- Carries the charging contacts and the water inlet in the nose of a driverless floor scrubber, and takes the push of the dock.
- Datum: machine centre line and floor.
- Frame: two upright steel tubes, 25 mm square, centred 177 mm either side. This part lies on their rear faces.
- Contact block: 96 × 66 mm, on the front, centred at 787 mm. Two M5 screws from behind, 38 mm either side. Screw heads and live cable posts come out of its back, within 25 mm either side of its middle and 25 mm above and below.
- Water inlet at 714 mm: a steel funnel, 48 mm outside, fixed in this part, and a 111 × 67 mm frame in front with four M4 screws at ±35 mm across and ±29 mm up.
- Load: 100 N rearward near the centre line.
- Occasional splashes; 300 a year.

Contacts and inlet must keep their heights relative to each other, so one flat plate carries both. It is laser-cut from 3 mm S235 and welded to the uprights.

It measures 362 × 163 mm and laps each upright by 16.5 mm. The live posts need air around them, so a 58 × 56 mm window lies behind the contact block. The block still bears on 19 mm at each side and 5 mm above and below. The funnel's hole is 48.2 mm, a close fit for welding.

Both openings lie on the centre line, which is where the plate bends most. Across them 163 − 56 − 48 = 59 mm of metal is left. Over the 329 mm between the uprights, 100 N gives 8.2 N m, and 8,200 / 88 = 93 MPa, well under the 235 MPa at which S235 yields.

Screw holes have normal clearance: 5.5 mm for M5 and 4.5 mm for M4. The plate is powder coated after welding.

CAD program (build123d, mm):

```python
"""Dock plate, drawn lying flat: x runs across from the machine's centre line, y is the height above the floor, and z points to the nose. The seats are first worked out as the machine stands, with y to the rear and z up."""

from build123d import *

SIDES = (1, -1)
CLEAR = {3: 3.4, 4: 4.5, 5: 5.5, 6: 6.6, 8: 9, 10: 11}  # ISO 273, medium
UP = (0, 0, 1)
BACK = (0, 1, 0)
WALL = 3
CORNER_Y = -324
RECESS_R = 117
PANEL_SCREWS = [(s * 177, z) for z in (432, 838) for s in SIDES]
CONTACT_Z = (770, 804)
PORT, PORT_MOUTH, PORT_Z = (111, 67), (96, 49), 714
NOSE_Y = CORNER_Y - RECESS_R


def facing(at, way):
    """A place whose z points along way: the seat of a screw head, or the mouth of a hole."""
    way = Vector(way).normalized()
    across = Vector(0, 1, 0) if abs(way.X) > 0.9 else Vector(1, 0, 0)
    return Plane(at, x_dir=across - way * across.dot(way), z_dir=way).location


def outline(*corners):
    """A sketch through corners (u, v), or (u, v, radius) where they are rounded."""
    points = [c[:2] for c in corners]
    turn = sum(a[0] * b[1] - a[1] * b[0] for a, b in zip(points, points[1:] + points[:1]))
    with BuildSketch() as sketch:
        Polygon(*(points if turn > 0 else points[::-1]), align=None)
        for u, v, *radius in corners:
            if radius and radius[0] > 0:
                fillet(sketch.vertices().sort_by_distance((u, v, 0))[0], radius[0])
    return sketch.sketch


def both_sides(*corners):
    """The corners of a right half, and their mirror images."""
    return [*corners, *[(-u, *rest) for u, *rest in corners[::-1]]]


def drill(places, d, depth, above=1):
    """Holes in the part that is being built, from each place along its -z."""
    with Locations(*[place * Pos(0, 0, above) for place in places]):
        Cylinder(d / 2, depth + above, align=(Align.CENTER, Align.CENTER, Align.MAX), mode=Mode.SUBTRACT)


def block(width, length, z0, z1, at=(0, 0), r=0, mode=Mode.ADD):
    corners = [(at[0] + a * width / 2, at[1] + b * length / 2, r) for a, b in ((1, 1), (-1, 1), (-1, -1), (1, -1))]
    extrude(Plane.XY.offset(z0) * outline(*corners), z1 - z0, dir=UP, mode=mode)


def plate(sketch, t, holes=(), taps=()):
    """Adds a flat plate to the part that is being built; holes and taps are (u, v, diameter)."""
    extrude(sketch, t, dir=UP)
    for u, v, d in (*holes, *taps):
        drill([Pos(u, v, t)], d, t)


TUBE = 25
NOSE_X = PANEL_SCREWS[0][0]
UPRIGHT_Y = NOSE_Y + WALL + 0.2 + TUBE / 2
DOCK_Y, DOCK_T = UPRIGHT_Y + TUBE / 2, 3
FUNNEL_D = 44
BLOCK_Z = sum(CONTACT_Z) / 2
block_seats = [facing((s * 38, DOCK_Y + DOCK_T, BLOCK_Z), BACK) for s in SIDES]
port_seats = [facing((s * 35, DOCK_Y + DOCK_T, PORT_Z + k * (PORT[1] + PORT_MOUTH[1]) / 4), BACK) for s in SIDES for k in SIDES]

holes = [(p.position.X, p.position.Z, CLEAR[5]) for p in block_seats] + [(p.position.X, p.position.Z, CLEAR[4]) for p in port_seats] + [(0, PORT_Z, FUNNEL_D + 4.2)]
with BuildPart() as part:
    plate(outline(*both_sides((NOSE_X + 4, PORT_Z - 45, 3), (NOSE_X + 4, BLOCK_Z + 45, 3))), DOCK_T, holes)
    block(58, 56, 0, DOCK_T, (0, BLOCK_Z), 6, Mode.SUBTRACT)

result = part.part
```
